We need planet carriers for the first two stages of a steering gearbox. Each collects the torque of three planets and hands it to the sun of the next stage, which is fixed in its centre.

- Planets: 8 mm wide, at 14.7 mm from the axis, 120° apart. They run on hardened dowels of 5 × 12 mm that stand in the carrier.
- Next stage: its planets begin 5.4 mm above these. Both rows can slide on their dowels and have the carrier as a stop, so there must be play and nothing may jam.
- Ring gear round it: 44.8 mm inside.
- Sun: knurled stub of 9.03 mm, 5 mm long.

The carrier has no bearing; pilots at both ends of its sun centre it. The harder-worked of the two passes 5.6 N m at peak, in both directions. It runs in grease. With two in each gearbox, 1,200 a year.

Between two rows of planets there are 5.4 mm. A plain disc 5 mm thick leaves 0.2 mm on each side, and every millimetre of it grips the dowels. The planets above lie on it, but straight teeth don't push them along, so it carries only their own weight, in grease. At 40 mm across it clears the ring gear by 2.4 mm all round and keeps 2.8 mm of metal outside the dowel holes.

At peak each dowel takes 5.6 / 0.0147 / 3 = 127 N, about 4.2 mm from the disc. That bends it with under 45 MPa, so one disc on one side is enough and the dowels need no second support.

The disc itself only has to hold press fits, which C45 does without hardening. It is turned from bar. The three holes are reamed to 4.97 mm in one set-up, since their spacing decides how evenly the planets share the load. The 9 mm bore is 0.03 mm under the sun's stub, whose knurl bites into the softer disc.

The model, in build123d:

```python
"""Steering carrier."""

from math import atan2, cos, degrees, radians, sin, tan
from typing import NamedTuple
from build123d import *

class Turned(NamedTuple):
    """A stepped round piece. Each step is (diameter, station where it ends); the piece's z = 0 is at start."""
    start: float
    outside: list
    inside: list = ()
    edge: float = 0.5  # lead-in chamfer on every outer corner
    taper: tuple = ()  # a seal's lead-in, in place of one such chamfer: side (1 outside, -1 bore), station, diameter there, angle

    @property
    def length(self):
        return self.outside[-1][1] - self.start


class Holes(NamedTuple):
    """Equal holes along z from a face: "drill", "ream", "tap", or "slot" for a dowel. A negative depth goes down."""
    kind: str
    d: float
    spots: list
    face: float
    depth: float
    blind: bool = False
    counterbore: tuple = ()  # diameter, depth
    countersink: float = 0


class Gear(NamedTuple):
    module: float
    teeth: int
    backlash: float  # taken off each tooth's thickness
    internal: bool = False

    @property
    def pitch_r(self):
        return self.module * self.teeth / 2

    @property
    def tip_d(self):
        return self.module * (self.teeth + (-2 if self.internal else 2))


def polar(r, angle):
    return r * cos(radians(angle)), r * sin(radians(angle))


def ring_of(circle_d, count, first=0):
    return [polar(circle_d / 2, first + 360 * k / count) for k in range(count)]


PRESS = 0.03  # interference of a press fit, on the shaft; off the hole for a bought pin or sleeve
DOWEL_FLOAT = 0.3
MOUTH = 0.3  # chamfer of tapped and reamed holes
DRILL_POINT = 140
PITCH = {3: 0.5, 4: 0.7, 5: 0.8, 6: 1, 8: 1.25, 16: 1.5}  # ISO 261; M16 is the fine thread of cable glands (EN 60423)
S_SUN = Gear(0.7, 18, 0.04)
S_PLANET = Gear(0.7, 24, 0.04)
S_ORBIT_D = 2 * (S_SUN.pitch_r + S_PLANET.pitch_r)
S_CARRIER_T = 5
S_CARRIER_D = 40
S_PIN = (5, 12)
S_STUB = 9
S_PIN_HOLES = [Holes("ream", S_PIN[0] - PRESS, ring_of(S_ORBIT_D, 3), 0, S_CARRIER_T)]
STEERING_CARRIER = Turned(0, [(S_CARRIER_D, S_CARRIER_T)], [(S_STUB, S_CARRIER_T)], 0.3)


def step_points(piece, side):
    """(radius, z) along the outside (side 1) or the bore (side -1), with the outer corners chamfered."""
    steps = (piece.outside if side > 0 else piece.inside) or [(0, piece.outside[-1][1])]
    points, low = [], 0
    for k, (d, end) in enumerate(steps):
        r, high = d / 2, end - piece.start
        rises = [side * (r - steps[n][0] / 2) if 0 <= n < len(steps) else r for n in (k - 1, k + 1)]
        first, last = [min(piece.edge, rise / 2.5) if r and rise > 0.2 else 0 for rise in rises]
        run = first
        if piece.taper[:2] == (side, piece.start + low):
            first = abs(r - piece.taper[2] / 2)
            run = first / tan(radians(piece.taper[3]))
        points += [(r - side * first, low), (r, low + run)] if first else [(r, low)]
        points += [(r, high - last), (r - side * last, high)] if last else [(r, high)]
        low = high
    return points


def half_section(points):
    with BuildSketch(Plane.XZ) as section:
        with BuildLine():
            Polyline(*points, close=True)
        make_face()
    return section.sketch


def turned_section(piece):
    return half_section(step_points(piece, 1) + step_points(piece, -1)[::-1])


def pilot_drill(holes):
    """Diameter and full depth of the drill that opens these holes."""
    deep = abs(holes.depth)
    if holes.kind == "tap":
        return round(holes.d - PITCH[holes.d] + 0.001, 1), deep + 1.6 * PITCH[holes.d] * holes.blind
    return (round(holes.d - 0.2, 1), deep + 0.6 * holes.blind) if holes.kind in ("ream", "slot") else (holes.d, deep)


def mouth_d(holes):
    return holes.countersink or (holes.d + 2 * MOUTH if holes.kind != "drill" else 0)


def hole_shape(holes):
    """One hole, from its face at z = 0: counterbore or chamfer, barrel and drill point. A slot is drawn out along x."""
    r, deep, way = holes.d / 2, abs(holes.depth), holes.depth / abs(holes.depth)
    if holes.counterbore:
        points = [(holes.counterbore[0] / 2, 0), (holes.counterbore[0] / 2, holes.counterbore[1]), (r, holes.counterbore[1])]
    else:
        points = [(mouth_d(holes) / 2, 0), (r, mouth_d(holes) / 2 - r)] if mouth_d(holes) else [(r, 0)]
    drill_d, drill_deep = pilot_drill(holes)
    if holes.blind:
        points += [(r, deep), (drill_d / 2, deep), (drill_d / 2, drill_deep), (0, drill_deep + drill_d / 2 / tan(radians(DRILL_POINT / 2)))]
    else:
        points += [(r, deep), (0, deep)]
    with BuildPart() as hole:
        revolve(half_section([(0, 0)] + [(x, way * z) for x, z in points]), Axis.Z)
        if holes.kind == "slot":
            with BuildSketch():
                SlotCenterToCenter(DOWEL_FLOAT, holes.d)
            extrude(amount=holes.depth)
            for z, width in ((0, mouth_d(holes)), (way * MOUTH, holes.d)):
                with BuildSketch(Plane.XY.offset(z)):
                    SlotCenterToCenter(DOWEL_FLOAT, width)
            loft(ruled=True)
    return hole.part


def drill(hole_sets, plane=Plane.XY):
    for holes in hole_sets:
        shape = hole_shape(holes)
        with Locations(*[plane.location * Pos(x, y, holes.face) * Rot(0, 0, degrees(atan2(y, x)) if holes.kind == "slot" else 0) for x, y in holes.spots]):
            add(shape, mode=Mode.SUBTRACT)


def turned_piece(piece, *hole_sets):
    with BuildPart() as part:
        revolve(turned_section(piece), Axis.Z)
        drill(hole_sets)
    return part.part


result = turned_piece(STEERING_CARRIER, *S_PIN_HOLES)
```
